The foot carries a coffee-serving robot arm on a kiosk counter. Heights are from the counter.
- Counter: four M6 cap screws at 45° to the x axis and two 6 mm dowels on x, all on a 120 mm circle. A 130 × 2 mm O-ring must seal outside them.
- Arm above: a fixed spigot, 81.92 mm across, ends at 17.5 mm. It has 16 M3 threads at 28.25 mm, the first 11.25° from x, and a slot on +x for an M3 index screw at 20.75 mm.
- A rubber band grips an 89 mm diameter from 24 mm up. The turning housing starts at 34 mm.
- A 3 mm mastering pin enters opposite the index, at 28.25 mm.
- Cable socket: M16 × 1.5 thread, 7 mm long, in the middle; its front projects 10 mm downward.
- A cover's skirt ends at 12 mm and squeezes a 3 mm sponge ring, 135 mm across, to 2 mm.
- Load: 107 Nm tipping or twisting. Splashes. 1,000 a year.

Every main surface is round about one axis, so the foot is turned from 6061-T6 bar, then drilled, tapped and painted.

The flange is 136 mm across and 10 mm thick, which leaves 2 mm under the skirt for the sponge. The M6 heads sink into 6.5 mm counterbores, so the sponge lies flat over them. Tipping about the rim at 107 Nm puts at most about 550 N on a bolt, when it tips along a diagonal. A rebate 1.5 mm deep outside a 130.4 mm land holds the O-ring and squeezes its 2 mm cord by a quarter.

A 6 mm web, 10.5 mm above the counter, takes the socket's thread and keeps its front 0.5 mm clear. Above it a sleeve with an 82 mm bore and 3.5 mm wall receives the spigot. Its 16 holes are countersunk, so the band lies over the screws. One more hole takes the index screw, and one the gauge.

The model, in build123d:

```python
"""Foot."""

import math
from dataclasses import dataclass
from functools import cache
from build123d import *

SHOULDER_HEIGHT = 98  # counter top to the axis of the arm's shoulder joint; the foot stands on the counter, under the cover
LEAD_IN = 0.5
BEARING_PRESS = 0.006  # a side, on the inner rings; the outer rings have as much play, so that the wave washer preloads both bearings
M3_CLEAR = 3.4
M3_SINK = 7.1
BAND = 10
SEAM_GAP = 0.5
SLEEVE_WALL = 3.5  # the sleeve lies under the band
SLEEVE = BAND - SEAM_GAP
SEAM_SCREW_AT = 4.25
INDEX_SCREW_AT = -3.25
GAUGE_ANGLE = 180
GAUGE_D = 3
GAUGE_SLOT = 6.5  # for other seams of the arm, which have an open slot in place of the foot's gauge hole
INDEX_PIN, DOWEL_PRESS = 3, 0.02
BAND_STRETCH = 1


@dataclass(frozen=True)
class Seam:
    """A spigot in a sleeve. Its z runs out of the sleeve from the painted edge; the index lies on its +x."""
    r: float
    bore: float
    depth: float
    screws: int
    gauge: str = ""  # a turning seam has a "hole" or a "slot" for the mastering gauge
    gauge_angle: float = GAUGE_ANGLE

    angles = property(lambda s: [360 / s.screws * (k + 0.5) for k in range(s.screws)])
    floor = property(lambda s: BAND - s.depth)
    sleeve_r = property(lambda s: s.r + SLEEVE_WALL)
    deep = property(lambda s: s.floor < INDEX_SCREW_AT)  # deep ones are clocked by a screw, the others by a dowel
    slot_w = property(lambda s: 3.6 if s.deep else 3.1)
    slot_l = property(lambda s: 8 if s.deep else 7.5)
    grip_r = property(lambda s: s.sleeve_r - BAND_STRETCH)


SEAM_20 = Seam(41, 35, 16.5, 16, "hole")
CREASE = 1.5
HOUSING_WALL = 3
BEARING_LIP = 1.5
WAVE = 1
MOTOR_WALL = 3
STATOR_LEDGE = 1.5
COIL_GAP = 1
SEAL_W = 4
SEAL_SHOULDER = 1
SEAL_BOSS_WALL = 3
HUB_WALL = 1.3
RECESS_GAP = 0.7
PLATE_PILOT = 2
PLATE_LIP = 2.5
BRAKE_H = 12
DISC_PLAY = 0.08  # a side, off the shaft's seat and flats, so that the brake disc floats along them
ENCODER_GAP = 0.5
PILLAR_R = 31.5
LOWER_PILLAR = 18
TOP_PILLAR = 8
CAP_PILLAR = 55
BOARD_T = 1.6
KEEPER_T = 1.5
CLAMP_TOP = -2.2
CLAMP_H = 5
CLAMP_SCREW_OUT = 1.8
CLAMP_SEAT = 2.5
CABLE_TUBE_WALL = 0.5
TUBE_SEAT_WALL = 1
GUARD_GRIP = 2.5
TIE_H = 5
CAP_WALL = 2
BEARINGS = {6803: (17, 26, 5), 6804: (20, 32, 7), 6805: (25, 37, 7)}


@dataclass(frozen=True)
class Joint:
    """One of the three joint sizes. Its z runs from the output face to the cap; the port lies on its +x."""
    size: int
    r: float
    axis_at: float  # output face to the port's axis
    length: float
    rim_at: float
    rim_slope: float
    cap_edge: float
    cap_screws: tuple
    cap_screw_r: float
    scallop: float
    facets: tuple  # heading, distance from the axis, slope
    seam: Seam
    gear_r: float
    gear_l: float
    bolt_r: float
    bolts: int
    spline_r: float
    spline_w: float
    output_r: float
    flex_r: float
    cam_r: float  # the bore and the width of the size's flexible bearing
    cam_w: float
    stator_r: float
    rotor_r: float
    stack: float
    turns: float
    ribs: tuple
    front: int
    rear: int
    cam_screw: float
    tube_d: float
    shaft_seal_d: float
    tube_seal_d: float
    brake_r: float
    upper_pillar: float
    nest: float = 0  # a long stator is set so much nearer to the brake plate, with its windings in the plate's pocket

    room_r = property(lambda j: j.r - HOUSING_WALL)
    relief_r = property(lambda j: j.band_r - HOUSING_WALL)
    band_r = property(lambda j: j.r - CREASE)
    sleeve_r = property(lambda j: j.stator_r + MOTOR_WALL)
    rib_screw_r = property(lambda j: j.stator_r + 6.5)
    plate_r = property(lambda j: j.room_r - 1.5)
    plate_flat = property(lambda j: j.sleeve_r - 0.5)
    brake_screw_r = property(lambda j: j.brake_r - 3)
    nose_r = property(lambda j: BEARINGS[j.front][0] / 2)
    front_r = property(lambda j: BEARINGS[j.front][1] / 2)
    front_seat_r = property(lambda j: j.front_r + BEARING_PRESS)
    boss_r = property(lambda j: j.shaft_seal_d / 2 + SEAL_BOSS_WALL)
    neck_r = property(lambda j: j.nose_r + 1.5)
    coil_room_r = property(lambda j: j.stator_r - STATOR_LEDGE)
    cam_hub_r = property(lambda j: j.tube_seal_d / 2 + HUB_WALL)
    recess_r = property(lambda j: j.cam_hub_r + RECESS_GAP)
    journal_r = property(lambda j: BEARINGS[j.rear][0] / 2)
    rear_r = property(lambda j: BEARINGS[j.rear][1] / 2)
    disc_bore_r = property(lambda j: j.journal_r - 0.25)
    disc_flat = property(lambda j: j.journal_r - 0.8)
    hub_r = property(lambda j: j.disc_bore_r - DISC_PLAY)
    hub_flat = property(lambda j: j.disc_flat - DISC_PLAY)
    shaft_end_r = property(lambda j: j.journal_r - 1)
    shaft_bore_r = property(lambda j: j.tube_d / 2 + 0.5)
    cam_screw_r = property(lambda j: (j.nose_r + j.shaft_bore_r) / 2)
    tube_r = property(lambda j: j.tube_d / 2)
    tube_bore_r = property(lambda j: j.tube_r - CABLE_TUBE_WALL)
    tube_seat_r = property(lambda j: j.tube_bore_r + TUBE_SEAT_WALL)
    clamp_screw = property(lambda j: Pos(j.tube_r + CLAMP_SCREW_OUT, CLAMP_SEAT, CLAMP_TOP - CLAMP_H / 2) * Rot(-90, 0, 0))
    bolt_angles = property(lambda j: [360 / j.bolts * (k + 0.5) for k in range(j.bolts)])
    # stations along the axis
    seal_at = property(lambda j: j.gear_l + BEARING_LIP - SEAL_SHOULDER - SEAL_W)
    front_at = property(lambda j: j.gear_l + BEARING_LIP + WAVE)
    floor = property(lambda j: j.front_at + BEARINGS[j.front][2])
    stack_at = property(lambda j: j.floor + COIL_GAP + j.turns)
    plate_at = property(lambda j: j.stack_at + j.stack + j.turns + COIL_GAP - j.nest)
    sleeve_top = property(lambda j: j.plate_at + PLATE_PILOT)
    brake_at = property(lambda j: j.plate_at + BEARINGS[j.rear][2] + PLATE_LIP)
    hub_at = property(lambda j: j.brake_at + 2.5)
    encoder_at = property(lambda j: j.brake_at + BRAKE_H + ENCODER_GAP)
    board_at = property(lambda j: j.brake_at + LOWER_PILLAR)
    board_top = property(lambda j: j.board_at + BOARD_T)
    keeper_at = property(lambda j: j.board_top + j.upper_pillar)
    keeper_top = property(lambda j: j.keeper_at + KEEPER_T)
    tube_top = property(lambda j: j.keeper_at + GUARD_GRIP)
    arch = property(lambda j: j.keeper_top + TIE_H)
    cap_seat = property(lambda j: j.keeper_top + TOP_PILLAR if j.cap_screw_r == PILLAR_R else j.brake_at + CAP_PILLAR)
    scallop_at = property(lambda j: j.cap_seat + CAP_WALL)
    rim = property(lambda j: Pos(0, 0, j.rim_at) * Rot(0, -j.rim_slope, 0))
    rim_top = property(lambda j: j.rim_at + j.r * math.tan(math.radians(j.rim_slope)))


J20 = Joint(size=20, r=52, axis_at=64, length=133, rim_at=107, rim_slope=12, cap_edge=5, cap_screws=(45, 135, 225, 315), cap_screw_r=44, scallop=4.5, facets=((180, 30, 12),),
            seam=SEAM_20, gear_r=45, gear_l=30, bolt_r=42, bolts=12, spline_r=35, spline_w=7, output_r=31, flex_r=25.5, cam_r=17.8, cam_w=7,
            stator_r=35, rotor_r=22.5, stack=13, turns=5, ribs=(60, 180, 300), front=6805, rear=6804, cam_screw=2.5, tube_d=15, shaft_seal_d=32, tube_seal_d=26, brake_r=25, upper_pillar=20, nest=3)
FOOT_H = SHOULDER_HEIGHT - J20.axis_at - BAND
FOOT_R, FOOT_FLANGE_R, FOOT_FLANGE_T, FOOT_ROOM_R = J20.band_r, 68, 10, 46  # the cover hides the foot
FOOT_BOLT_R, FOOT_BOLTS, FOOT_CBORE, FOOT_DOWELS, FOOT_DOWEL = 60, (45, 135, 225, 315), 6.5, (0, 180), 6  # four M6 bolts, two dowels
FOOT_REBATE = (65.2, 1.5)
INLET_AT = 10.5
INLET_WEB = 6
INLET_THREAD = 16
LOW = (Align.CENTER, Align.CENTER, Align.MIN)
HIGH = (Align.CENTER, Align.CENTER, Align.MAX)


def tan(degrees):
    return math.tan(math.radians(degrees))


def polar(r, angle, z=0):
    return r * math.cos(math.radians(angle)), r * math.sin(math.radians(angle)), z


def circle_of(r, angles, z=0):
    return [polar(r, a, z) for a in angles]


def radial(r, angles, z):
    """Places on a round face, with z pointing outward."""
    return [Rot(0, 0, a) * Pos(r, 0, z) * Rot(0, 90, 0) for a in angles]


def chamfered(corners):
    """The points of an outline whose corners are (r, z), or (r, z, chamfer)."""
    points = []
    for before, here, after in zip([corners[-1], *corners], corners, [*corners[1:], corners[0]]):
        if len(here) == 3:
            for other in (before, after):
                share = here[2] / math.dist(here[:2], other[:2])
                points.append((here[0] + (other[0] - here[0]) * share, here[1] + (other[1] - here[1]) * share))
        else:
            points.append(here[:2])
    return points


def section(*corners, at=Location()):
    """A half section to revolve. A corner is (r, z), (r, z, chamfer) or (r, z, "R", radius)."""
    with BuildSketch(Plane(at * Plane.XZ.location)) as sketch:
        Polygon(*chamfered(corners), align=None)
        for r, z, _, radius in (c for c in corners if len(c) == 4):
            fillet(sketch.vertices().sort_by_distance((r, z, 0))[0], radius)
    return sketch.sketch


def bore(places, d, depth, point=False, above=0):
    """Holes down from the places; a blind one ends in the drill's point."""
    with Locations(*places), Locations((0, 0, -depth)):
        Cylinder(d / 2, depth + above, align=LOW, mode=Mode.SUBTRACT)
        if point:
            Cone(0, d / 2, d / 2 / tan(59), align=HIGH, mode=Mode.SUBTRACT)


def cross_bore(places, d, depth, point=False):
    bore(places, d, depth, point, above=0.3)


def countersink(places, clear, sink, depth):
    cross_bore(places, clear, depth)
    with Locations(*places), Locations((0, 0, (clear - sink) / 2)):
        Cone(clear / 2, sink / 2 + 1, (sink - clear) / 2 + 1, align=LOW, mode=Mode.SUBTRACT)


def sleeve_outline(seam):
    """From the sleeve's root, over its end, to the corner of its floor."""
    return [(seam.sleeve_r, 0), (seam.sleeve_r, SLEEVE), (seam.r, SLEEVE, LEAD_IN), (seam.r, seam.floor)]


def drill_sleeve(seam, edge_r, at):
    countersink([at * p for p in radial(seam.sleeve_r, seam.angles, SEAM_SCREW_AT)], M3_CLEAR, M3_SINK, SLEEVE_WALL + 1)
    if seam.deep:
        cross_bore([at * p for p in radial(edge_r, [0], INDEX_SCREW_AT)], 3, edge_r - seam.r + 1)
    else:
        cross_bore([at * p for p in radial(seam.sleeve_r, [0], SEAM_SCREW_AT)], INDEX_PIN - DOWEL_PRESS, SLEEVE_WALL + 1)
    if seam.gauge == "hole":
        cross_bore([at * p for p in radial(seam.sleeve_r, [seam.gauge_angle], SEAM_SCREW_AT)], GAUGE_D, SLEEVE_WALL + 1)
    if seam.gauge == "slot":
        with Locations(at * Rot(0, 0, seam.gauge_angle) * Pos(seam.r + SLEEVE_WALL / 2, 0, SLEEVE - GAUGE_SLOT)):
            Box(SLEEVE_WALL + 1, GAUGE_D, BAND, align=LOW, mode=Mode.SUBTRACT)


FOOT_MOUTH = Pos(0, 0, FOOT_H)


def foot_outline():
    """From the socket's hole, over the mounting face, up the outside and into the sleeve."""
    sleeve, web_top = [(r, FOOT_H + z, *rest) for r, z, *rest in sleeve_outline(SEAM_20)], INLET_AT + INLET_WEB
    return [(INLET_THREAD / 2, INLET_AT), (FOOT_ROOM_R, INLET_AT), (FOOT_ROOM_R, 0, LEAD_IN), (FOOT_REBATE[0], 0), FOOT_REBATE, (FOOT_FLANGE_R, FOOT_REBATE[1]), (FOOT_FLANGE_R, FOOT_FLANGE_T, LEAD_IN),
            (FOOT_R, FOOT_FLANGE_T, "R", 0.5), (FOOT_R, FOOT_H), *sleeve, (SEAM_20.bore, FOOT_H + SEAM_20.floor), (SEAM_20.bore, web_top), (INLET_THREAD / 2, web_top)]


@cache
def make_foot():
    with BuildPart() as foot:
        revolve(section(*foot_outline()), Axis.Z)
        bolts = circle_of(FOOT_BOLT_R, FOOT_BOLTS, FOOT_FLANGE_T)
        bore(bolts, 6.6, FOOT_FLANGE_T)
        bore(bolts, 11, FOOT_CBORE)
        bore(circle_of(FOOT_BOLT_R, FOOT_DOWELS, FOOT_FLANGE_T), FOOT_DOWEL, FOOT_FLANGE_T)
        drill_sleeve(SEAM_20, FOOT_R, FOOT_MOUTH)
    return foot.part


result = make_foot()
```
